Needed: the nut of a track tensioner. A long M12 screw (pitch 1.75) pushes the robot's idler forward, and this block anchors the screw in a rocking bell crank.

- The block swings in two plain plastic bushes, bore 16.04 mm, one in each crank plate. Their flanges face each other 58 mm apart; their barrels end 35 mm from the middle.
- The screw crosses the swing axis at right angles, in the middle.
- A thin M12 nut, 18 mm across flats, locks against the block's back.
- Thrust along the screw: 4.8 kN at peak.
- No grease, mud and water. The screw must still turn after years.
- 400 a year.

A thread that must still turn after years in mud, and journals that run dry in plastic, both ask for stainless steel. I take 303, which machines well, and mill the piece from bar.

The body is 20 × 30 mm and 57.6 mm long, so it has 0.2 mm of play at each bush flange. Its 20 mm along the screw give a full M12 thread through the block, and the 30 mm height leaves a flat face for the lock nut.

The weakest section is across the thread, where 18 mm of the height remains: 2,400 N × 32 mm / 1,200 mm³ = 64 MPa.

The journals are 15.96 mm and reach 36 mm from the middle, so they fill the bushes. Each carries 2.4 kN close to its root, about 19 MPa in bending. Their ends are chamfered to enter the bushes.

CAD program (CadQuery, mm):

```python
"""Tension block."""

import cadquery as cq

PLATE_T, FRAME_V, PLY = 6, 37.5, 7.5
OUTER_ARM_V = FRAME_V - PLY
PIVOT_D = 16
BUSH_FLANGE = (24, 1)
JOURNAL_D = PIVOT_D - 0.04  # h9, for dry-running plastic bushes
END_PLAY = 0.2
LINK_BLOCK = (20, 30)
TRUNNION_V = (OUTER_ARM_V - BUSH_FLANGE[1] - END_PLAY, OUTER_ARM_V + PLATE_T)  # shoulder, end of the journal


def link_block(shoulder, end, journal, hole):  # the tension screw runs along x
    trunnions = cq.Workplane("XY").circle(journal / 2).extrude(end, both=True).faces("<Z or >Z").chamfer(0.5)
    return (
        cq.Workplane("XY")
        .box(*LINK_BLOCK, 2 * shoulder)
        .union(trunnions)
        .faces(">X")
        .workplane(origin=(0, 0, 0))
        .hole(hole)
    )


result = link_block(*TRUNNION_V, JOURNAL_D, 12)
```
